Design the nut that turns a screw's rotation into a robot finger's pull; 800 a year.

It runs on a stainless M4 x 0.7 screw, greased, over 10.4 mm. Take the screw's axis as x and the cross axis through the nut's centre as y.
- Two links, 1.5 mm thick with 5 mm eyes, pull on it at y = ±4.1 mm.
- Walls from y = ±5.05 to ±7 mm have slots 5 mm wide along x. They must stop the nut turning and take the side force.
- A fixed roof lies 3.8 mm above the screw's axis. At the motor end of the stroke a wall stands 4.4 mm behind the nut's centre.
- A position sensor above is moved by a peg 1.56 mm in diameter.

The screw pulls with 410 N, 560 N at the current limit. The links add up to 16% of that sideways.

Links and guide slots both want a round 5 mm journal on the same cross axis, so the nut becomes a barrel with a trunnion at each end, turned about that axis. Bronze suits a greased stainless thread and sliding trunnions.

The barrel is 8 mm in diameter and 6 mm wide, which leaves 0.35 mm to each link. The trunnions are 4.97 mm and reach 6.9 mm from the middle, through the links and almost to the outside of the walls. Each carries 280 N at the limit: 280/(5 x 1.5) = 37 MPa in the link's eye. A 0.4 mm fillet eases its root.

A flat 3.45 mm above the axis passes under the roof with 0.35 mm to spare. It holds a 1.6 mm hole for the sensor's peg. A second flat, on the motor side, gives drill and tap a square start. The thread is about 7.4 mm long.

CAD program (CadQuery, mm):

```python
"""Slider."""

import math
import cadquery as cq

SCREW_D = 4
SLIDER_D, SLIDER_WIDTH, SLIDER_FLAT = 8, 6, 3.45
TRUNNION_D = 5
TRUNNION_FILLET = 0.4
TRUNNION_REACH = 6.9
WIPER_D = 1.6
WIPER_DEPTH = 0.9


def trunnion_profile(reach):
    """(y, radius) from the end of a slider's trunnion to its barrel."""
    r = TRUNNION_D / 2 - 0.015
    return [(reach, r - 0.2), (reach - 0.2, r), (SLIDER_WIDTH / 2, r)]


reach = TRUNNION_REACH

(end, chamfer, root), rim = trunnion_profile(reach), (SLIDER_WIDTH / 2, SLIDER_D / 2)
f = TRUNNION_FILLET
mid = f * (1 - math.sqrt(0.5))

# barrel and trunnions
body = (
    cq.Workplane("XY")
    .moveTo(0, -reach)
    .lineTo(end[1], -end[0])
    .lineTo(chamfer[1], -chamfer[0])
    .lineTo(root[1], -root[0] - f)
    .threePointArc((root[1] + mid, -root[0] - mid), (root[1] + f, -root[0]))
    .lineTo(rim[1], -rim[0])
    .lineTo(rim[1], rim[0])
    .lineTo(root[1] + f, root[0])
    .threePointArc((root[1] + mid, root[0] + mid), (root[1], root[0] + f))
    .lineTo(chamfer[1], chamfer[0])
    .lineTo(end[1], end[0])
    .lineTo(0, reach)
    .close()
    .revolve(360, (0, 0, 0), (0, 1, 0))
)

# flats at -x and +z
flats = (
    cq.Workplane("XY")
    .box(10, 20, 10, centered=(False, True, False))
    .translate((-SLIDER_FLAT, 0, SLIDER_FLAT - 10))
)
body = body.intersect(flats)

# screw hole and wiper pocket
screw = cq.Workplane("YZ").circle(SCREW_D / 2).extrude(5, both=True)
wiper = cq.Workplane("XY", origin=(0, 0, SLIDER_FLAT)).circle(WIPER_D / 2).extrude(-WIPER_DEPTH)

result = body.cut(screw).cut(wiper)
```
